Frame half of a folding-arm joint on a spraying drone, 800 a year. Origin: centre of the joint's face; x outward along the arm, y toward the pivot, z up.

It plugs into a corner block with a 33 mm bore from x -18 to -50. M5 screws enter that bore from above and below at x -34. At one corner of the machine the joint stands rolled 19° one way, at another 19° the other way; a 3 mm dowel at x -18, y -20 sets it.

The arm's half closes on the plane x = 0 and turns on a 6 mm pin along z at y 33; its knuckle is 27 mm high over its bushes. An eye bolt, eye 7 mm wide and 14 mm across, swings on a 6 mm pin along y at x -9, z -40 and pulls the joint shut with 2 kN. A 21 x 10 mm keyed plug must pass through the middle.

Peak thrust is 225 N, 570 mm out. Wet, gritty surroundings.

Pivot lugs, bolt ears and cable bore all run along the arm, so one 6061-T6 extrusion forms them. Each piece is sawn off; then the spigot is turned, the joint face milled and the holes made in a jig. Anodising follows.

The 23 mm bore just passes the plug. Round it the spigot is 32.96 mm across, a close fit in the block. At the block's face the moment is 225 N x 588 mm = 132 N m; the ring's 2,700 mm³ see 49 MPa.

The lugs stand 27.6 mm apart, leaving the knuckle 0.6 mm for the profile's tolerance. Their ends reach 8 mm past the face and are chamfered so the arm can swing. Below, two 9.3 mm ears leave a 7.4 mm slot for the eye.

Two pairs of M5 threads lie at +19° and -19° round the spigot, so the same piece serves both rolls. The dowel hole is 6 mm deep.

The part in CadQuery (millimetres):

```python
"""Left-hand base."""

import cadquery as cq

BOTH = (-1, 1)
DOWEL_D = 3
DOWEL_HOLE = 6
HINGE_ROLL = 19
BLOCK_L = 32
SPIGOT_SCREW = (-16, 0)
BLOCK_DOWEL_R = 20
HINGE_W, HINGE_H, HINGE_R, HINGE_BORE, BORE_EDGE = 47, 50, 6, 23, 1.5  # an XT90 plug passes the bore
BASE_L, SPIGOT_D, SPIGOT_PLAY = 18, 33, 0.04
PIVOT_Y = 33
LUG_R = 8
LUG_CHAMFER = 4.5
LUG_GAP = 27.6
PIN_D = 6
LATCH_X = -9
LATCH_Z = -40
EAR_W = 26
EAR_R = 7
EYE_W = 7

SPIGOT_R = (SPIGOT_D - SPIGOT_PLAY) / 2
END_X = -BASE_L - BLOCK_L

# hinge block, with slotted ears for the swing bolt below
across = cq.Workplane("YZ", origin=(-BASE_L, 0, 0))
ear_h = EAR_R - LATCH_Z
ears = across.center(0, -ear_h / 2).rect(EAR_W, ear_h).extrude(BASE_L)
slot = across.center(0, -HINGE_H).slot2D(HINGE_H, EYE_W + 0.4, 90).extrude(BASE_L)
base = (
    across.rect(HINGE_W, HINGE_H)
    .extrude(BASE_L)
    .edges("|X")
    .fillet(HINGE_R)
    .union(ears)
    .cut(slot)
    .edges("|X and <Z")
    .fillet(1)
)

# lugs for the pin at one side, whose ends are chamfered to swing
near, far, flat = PIVOT_Y - LUG_R, PIVOT_Y + LUG_R, LUG_R - LUG_CHAMFER
lug_plan = (
    cq.Workplane("XY")
    .polyline([
        (-BASE_L - 1, -1),
        (0, -1),
        (0, near),
        (flat, near),
        (LUG_R, near + LUG_CHAMFER),
        (LUG_R, far - LUG_CHAMFER),
        (flat - 1, far + 1),
        (-BASE_L - 1, far + 1),
    ])
    .close()
    .extrude(HINGE_H, both=True)
)
lug_z = (HINGE_H + LUG_GAP) / 4
lugs = (
    across.pushPoints([(far / 2, s * lug_z) for s in BOTH])
    .rect(far, (HINGE_H - LUG_GAP) / 2)
    .extrude(BASE_L + LUG_R)
    .edges("|X and >Y")
    .fillet(1)
    .intersect(lug_plan)
)
base = base.union(lugs)

# spigot
spigot = (
    cq.Workplane("YZ", origin=(END_X, 0, 0))
    .circle(SPIGOT_R)
    .extrude(BLOCK_L)
    .faces("<X")
    .edges()
    .chamfer(1)
)
base = base.union(spigot)

# bore, countersunk at both ends
bore_r = HINGE_BORE / 2
bore = (
    cq.Workplane("XY")
    .polyline([
        (END_X, 0),
        (END_X, bore_r + BORE_EDGE),
        (END_X + BORE_EDGE, bore_r),
        (-BORE_EDGE, bore_r),
        (0, bore_r + BORE_EDGE),
        (0, 0),
    ])
    .close()
    .revolve(360, (0, 0, 0), (1, 0, 0))
)
base = base.cut(bore)

# hinge pin and latch pin
pin = cq.Workplane("XY", origin=(0, PIVOT_Y, 0)).circle(PIN_D / 2).extrude(HINGE_H, both=True)
latch_pin = cq.Workplane("XZ", origin=(LATCH_X, 0, LATCH_Z)).circle(PIN_D / 2).extrude(HINGE_W, both=True)
base = base.cut(pin).cut(latch_pin)

# spigot taps
for s in BOTH:
    tap = (
        cq.Workplane("XY", origin=(SPIGOT_SCREW[0] - BASE_L, 0, 0))
        .transformed(rotate=(s * HINGE_ROLL, 0, 0))
        .circle(5 / 2)
        .extrude(HINGE_H, both=True)
    )
    base = base.cut(tap)

# dowel hole towards the corner block
dowel = cq.Workplane("YZ", origin=(-BASE_L, -BLOCK_DOWEL_R, 0)).circle(DOWEL_D / 2).extrude(DOWEL_HOLE)

result = base.cut(dowel)
```
